This part is cylinder, jaw guide and mounting of a three-jaw air gripper for 6 bar, 3,000 a year. Measured from its rear face, a robot plate brings a 21 mm spigot 1.3 mm high, M3 screws from either side and two 2 mm pins, both on a 29 mm circle; a 21 × 1 circlip starts at 1.5 mm, a 21 mm cap fills 2.5 to 6 mm, a 20 mm piston works up to 19.2 mm, its 7 mm rod passes a 7 × 10 × 2 lip seal, and an 18 mm cam with three 5.7 mm arms sweeps 25.3 to 34.2 mm under a 0.6 mm cover plate flush at 35 mm, held by three M2 countersunk screws on a 15 mm circle. Three greased steel jaws slide radially with soles at 27 mm, feet 10 × 5 mm and necks 6 mm wide, each loaded by 49 N at 58 mm; two M5 fittings and two round 4 mm switches sit in the side.

Steel slides in this part and air seals against it, so I take aluminium 6061-T6 and hard anodise it. The switch grooves run the full length, which lets an extruded profile bring them. It is sawn, turned from both ends, fine bored and milled.

The outside is 36 mm, because M3 heads on the 29 mm circle reach a radius of 17.25 mm. Their counterbores open through the wall. The bore is cut to 20.04 mm and the coat closes it to about 20.015 mm.

The jaw slots are 10.2 × 5.05 mm with a 6.05 mm neck. A 0.3 mm chamfer under each lip clears a fillet at the jaw's neck, and a shallow channel in the floor holds grease. Beyond the seal groove a 2.5 mm land bears the rod.

The rear air drilling opens into a 20.6 mm relief, so the piston's seal isn't cut as it goes in. Only 0.5 mm of wall is left between the switch grooves and the jaw slots beside them.

The model, in CadQuery:

```python
"""Body."""

from math import cos, radians, sin, tan
import cadquery as cq

M2, M3, M5 = (2, 0.4), (3, 0.5), (5, 0.8)
THREAD_MOUTH = 0.15  # chamfer beyond the major diameter
RUN_OUT = 2  # pitches of tap drill below the thread
DRILL_POINT = 140
LEAD_IN = 0.3
LEAD_ANGLE = 30  # degrees off the way in
SEAL_LEAD = 20  # degrees off the axis, where a seal is squeezed into its bore
BODY_D = 36
BODY_L = 35
FRONT_CHAMFER, FRONT_CHAMFER_ANGLE = 1.5, 30  # width on the face, and degrees to it
EDGE_BREAK = 0.2
JAWS = 3
JAW_ANGLE = 30  # the first jaw, and the rear thread under it
BOLT_ANGLE = 90  # the first through hole and plate screw
MOUNT_R = 14.5
MOUNT_THREAD_L = 6
MOUNT_HOLE_D = 3.4
SCALLOP_W = 6.5
SCALLOP_DEPTH = 9.5
PIN_D, PIN_DEPTH, PIN_SLOT_L = 2.04, 2, 3.04  # 2 H9 once anodised
PIN_SLOT_ANGLE = 7  # the round hole lies opposite
SWITCH_ANGLES = [BOLT_ANGLE + side * 27 for side in (-1, 1)]
SWITCH_R = 14.3
SWITCH_D = 4.3
SWITCH_THROAT = 3.4
SWITCH_MOUTH = 5.4
SWITCH_STEP_R = 16.9
SWITCH_FILLET = 0.4
PORTS = {"opening": (230, 7, 7), "closing": (190, 20, 18.6)}
PORT_FACE_D, PORT_FACE_R = 10, 17.2
PORT_THREAD_L = 4.5
PORT_DEPTH = 5.8
ORIFICE_D = 1
BORE_SIZE = 20
BORE_D = BORE_SIZE + 0.04  # H9 and Ra 0.8 at most once anodised, as the piston seal asks
RECESS_D = 21.05  # centring recess, 21 H9 once anodised, which also seats the cap
RECESS_MOUTH_D = 21.75
RING_Z = 1.5
RING_GROOVE_D, RING_GROOVE_W = 22.1, 1.15  # to DIN 472 for a 21 bore once anodised
GASKET_MOUTH_D = 21.85  # behind that groove; gathers the cap's gasket, which is 21.6 across at its thickest
CAP_SEAT_Z = 5.7  # start of the cone that stops the cap 0.2 past the ring
RELIEF_D, RELIEF_END_Z = 20.6, 7.7  # the opening port breaks in here, where the piston seal passes without touching
BORE_END_Z = 19.2
ROD_SIZE = 7
ROD_HOLE_D = ROD_SIZE + 0.03  # reamed; H8 once anodised
ROD_LIP_L = 0.8
ROD_GROOVE_D, ROD_GROOVE_W = 10.04, 2.3  # for a U-cup 7 x 10 x 2
ROD_LAND_L = 2.5
ROD_LEAD = 0.3
POCKET_D = 10
POCKET_ARM_R = 9  # centre of each arm's round end
ROD_GROOVE_Z = BORE_END_Z + ROD_LIP_L
ROD_LAND_Z = ROD_GROOVE_Z + ROD_GROOVE_W
POCKET_Z = ROD_LAND_Z + ROD_LAND_L + ROD_LEAD
GUIDE_Z = 27
GUIDE_H = 5.05
GUIDE_W = 10.2  # leaves a wall to the plate screws' threads
GUIDE_MOUTH_W, GUIDE_MOUTH_R = 10.8, 15.5  # wider from this radius outward
GUIDE_CUTTER_D = 9
GUIDE_NECK_W = 6.05
GUIDE_CHANNEL = 0.5  # along the floor's middle, as wide as the neck; holds grease
GUIDE_CHAMFER = 0.3  # under both lips, clear of the fillets at the jaw's neck
ARM_LEAD_R, ARM_LEAD_END = 9.2, 0.6  # reach and end radius of the chamfer that leads the cam's arms into the necks
PLATE_SEAT_D = 21.04  # 21 H8 once anodised
PLATE_T = 0.6
PLATE_Z = BODY_L - PLATE_T
SCREW_R = 7.5
SCREW_THREAD_L = 5.4
SCREW_RELIEF_D = 2.8  # room in the body for the tip of the head's cone


def polar(r, angle):
    return r * cos(radians(angle)), r * sin(radians(angle))


def cone_length(wide_d, narrow_d, angle):
    return (wide_d - narrow_d) / 2 / tan(radians(angle))


def drill_point(d):
    return d / 2 / tan(radians(DRILL_POINT / 2))


def tap_drill(thread, length):
    """Diameter and full-diameter depth of the drill for a blind thread."""
    d, pitch = thread
    return d - pitch, length + RUN_OUT * pitch


def tapped_hole(thread, length, mouth_d=None, flat_depth=None):
    """Cutter for a blind tapped hole that goes down from Z = 0."""
    r = thread[0] / 2
    mouth = mouth_d / 2 if mouth_d else r + THREAD_MOUTH
    core_d, depth = tap_drill(thread, length)
    depth, point = (flat_depth, 0) if flat_depth else (depth, drill_point(core_d))
    return (
        cq.Workplane("XZ")
        .polyline([(0, 0), (0, -depth - point), (core_d / 2, -depth), (core_d / 2, -length), (r, -length), (r, r - mouth), (mouth, 0)])
        .close()
        .revolve(360, (0, 0, 0), (0, 1, 0))
    )


def switch_groove():
    """Cutter for one switch groove, on +X."""
    throat = cq.Workplane("XY", origin=(SWITCH_R, 0, 0)).box(
        BODY_D / 2 - SWITCH_R, SWITCH_THROAT, BODY_L, centered=(False, True, False))
    mouth = cq.Workplane("XY", origin=(SWITCH_STEP_R, 0, 0)).box(
        SWITCH_D, SWITCH_MOUTH, BODY_L, centered=(False, True, False))
    return (
        cq.Workplane("XY", origin=(SWITCH_R, 0, 0))
        .circle(SWITCH_D / 2)
        .extrude(BODY_L)
        .union(throat)
        .union(mouth)
        .edges("|Z and (not >X)")
        .fillet(SWITCH_FILLET)
    )


def guide_slot():
    """Cutter for one T-slot, with the channel in its floor and the chamfers under its lips, along +X."""
    neck, roof = GUIDE_NECK_W / 2, GUIDE_Z + GUIDE_H
    half = [(neck, GUIDE_Z - GUIDE_CHANNEL), (neck, GUIDE_Z), (GUIDE_W / 2, GUIDE_Z), (GUIDE_W / 2, roof),
            (neck + GUIDE_CHAMFER, roof), (neck, roof + GUIDE_CHAMFER), (neck, BODY_L)]
    return cq.Workplane("YZ").polyline(half + [(-y, z) for y, z in reversed(half)]).close().extrude(BODY_D)


def around(cutter, radius, first_angle):
    """One copy of a cutter per jaw, evenly spaced about the axis."""
    return (
        cq.Workplane("XY")
        .polarArray(radius, first_angle, 360, JAWS)
        .eachpoint(lambda loc: cutter.val().moved(loc), True)
    )


def port_plane(angle, z):
    return cq.Plane(origin=(*polar(PORT_FACE_R, angle), z), xDir=(0, 0, 1), normal=(*polar(1, angle), 0))


FRONT_CHAMFER_L = FRONT_CHAMFER * tan(radians(FRONT_CHAMFER_ANGLE))
RECESS_LEAD = cone_length(RECESS_MOUTH_D, RECESS_D, LEAD_ANGLE)
GASKET_LEAD = cone_length(GASKET_MOUTH_D, RECESS_D, SEAL_LEAD)
RELIEF_Z = CAP_SEAT_Z + cone_length(RECESS_D, RELIEF_D, LEAD_ANGLE)
BORE_START_Z = RELIEF_END_Z + cone_length(RELIEF_D, BORE_D, SEAL_LEAD)

r, recess, relief, bore, rod, seat = BODY_D / 2, RECESS_D / 2, RELIEF_D / 2, BORE_D / 2, ROD_HOLE_D / 2, PLATE_SEAT_D / 2
ring_end_z = RING_Z + RING_GROOVE_W

# Turned section: centring recess, cap seat, port relief, cylinder, rod hole, cam pocket, plate seat
body = (
    cq.Workplane("XZ")
    .polyline([
        (RECESS_MOUTH_D / 2, 0), (r - EDGE_BREAK, 0), (r, EDGE_BREAK), (r, BODY_L - FRONT_CHAMFER_L), (r - FRONT_CHAMFER, BODY_L),
        (seat + EDGE_BREAK, BODY_L), (seat, BODY_L - EDGE_BREAK), (seat, PLATE_Z), (POCKET_D / 2, PLATE_Z), (POCKET_D / 2, POCKET_Z),
        (rod + ROD_LEAD, POCKET_Z), (rod, POCKET_Z - ROD_LEAD),
        (rod, ROD_LAND_Z), (ROD_GROOVE_D / 2, ROD_LAND_Z), (ROD_GROOVE_D / 2, ROD_GROOVE_Z), (rod, ROD_GROOVE_Z),
        (rod, BORE_END_Z), (bore, BORE_END_Z),
        (bore, BORE_START_Z), (relief, RELIEF_END_Z), (relief, RELIEF_Z), (recess, CAP_SEAT_Z),
        (recess, ring_end_z + GASKET_LEAD), (GASKET_MOUTH_D / 2, ring_end_z),  # the cap's gasket passes over the groove's unloaded edge
        (RING_GROOVE_D / 2, ring_end_z), (RING_GROOVE_D / 2, RING_Z), (recess, RING_Z),
        (recess, RECESS_LEAD),
    ])
    .close()
    .revolve(360, (0, 0, 0), (0, 1, 0))
)

# Switch grooves
for angle in SWITCH_ANGLES:
    body = body.cut(switch_groove().rotate((0, 0, 0), (0, 0, 1), angle))

# T-slots for the jaws, their wider mouths, the pocket's arms under their necks, and the lead-in above these
guide_mouth = (
    cq.Workplane("XY", origin=(GUIDE_MOUTH_R - GUIDE_CUTTER_D / 2, 0, GUIDE_Z))
    .box(r, GUIDE_MOUTH_W, GUIDE_H, centered=(False, True, False))
    .edges("|Z")
    .fillet(GUIDE_CUTTER_D / 2)
)
pocket_arm = (
    cq.Workplane("XY", origin=(POCKET_ARM_R / 2, 0, POCKET_Z))
    .slot2D(POCKET_ARM_R + GUIDE_NECK_W, GUIDE_NECK_W)
    .extrude(GUIDE_Z - POCKET_Z)
)
arm_lead_depth = LEAD_IN + EDGE_BREAK
arm_lead = (
    cq.Workplane("XY", origin=(0, 0, PLATE_Z - arm_lead_depth))
    .box(ARM_LEAD_R, GUIDE_NECK_W + 2 * LEAD_IN, arm_lead_depth + PLATE_T, centered=(False, True, False))
    .edges("|Z")
    .fillet(ARM_LEAD_END)
    .faces("<Z")
    .edges()
    .chamfer(arm_lead_depth)
)
for cutter in (guide_slot(), guide_mouth, pocket_arm, arm_lead):
    body = body.cut(around(cutter, 0, JAW_ANGLE))

# Through holes, with counterbores that open through the wall
scallop = (
    cq.Workplane("XY", origin=(SCALLOP_W / 2, 0, BODY_L))
    .slot2D(2 * SCALLOP_W, SCALLOP_W)
    .extrude(-SCALLOP_DEPTH)
)
mount_hole = (
    cq.Workplane("XZ")
    .polyline([(0, 0), (MOUNT_HOLE_D / 2 + EDGE_BREAK, 0), (MOUNT_HOLE_D / 2, EDGE_BREAK), (MOUNT_HOLE_D / 2, BODY_L), (0, BODY_L)])
    .close()
    .revolve(360, (0, 0, 0), (0, 1, 0))
)
body = body.cut(around(scallop, MOUNT_R, BOLT_ANGLE)).cut(around(mount_hole, MOUNT_R, BOLT_ANGLE))

# Rear threads, pin hole and pin slot
rear_thread = tapped_hole(M3, MOUNT_THREAD_L).rotate((0, 0, 0), (1, 0, 0), 180)
pin_slot = (
    cq.Workplane("XY", origin=(MOUNT_R, 0, 0))
    .slot2D(PIN_SLOT_L, PIN_D)
    .extrude(PIN_DEPTH)
    .rotate((0, 0, 0), (0, 0, 1), PIN_SLOT_ANGLE)
)
pin_hole = (
    cq.Workplane("XY")
    .pushPoints([polar(MOUNT_R, PIN_SLOT_ANGLE + 180)])
    .circle(PIN_D / 2)
    .extrude(PIN_DEPTH)
)
body = body.cut(around(rear_thread, MOUNT_R, JAW_ANGLE)).cut(pin_slot).cut(pin_hole)

# Threads for the plate screws
screw_thread = tapped_hole(M2, SCREW_THREAD_L, mouth_d=SCREW_RELIEF_D).translate((0, 0, PLATE_Z))
body = body.cut(around(screw_thread, SCREW_R, BOLT_ANGLE))

# Ports: spot face, thread, and the drilling into the chamber
port_thread = tapped_hole(M5, PORT_THREAD_L, flat_depth=PORT_DEPTH)
for angle, z, orifice_z in PORTS.values():
    plane = port_plane(angle, z)
    spot_face = cq.Workplane(plane).circle(PORT_FACE_D / 2).extrude(r - PORT_FACE_R + 1)
    thread = cq.Workplane(obj=port_thread.val().moved(cq.Location(plane)))
    orifice = cq.Workplane(port_plane(angle, orifice_z)).circle(ORIFICE_D / 2).extrude(-(PORT_FACE_R - bore + 1))
    body = body.cut(spot_face).cut(thread).cut(orifice)

result = body
```
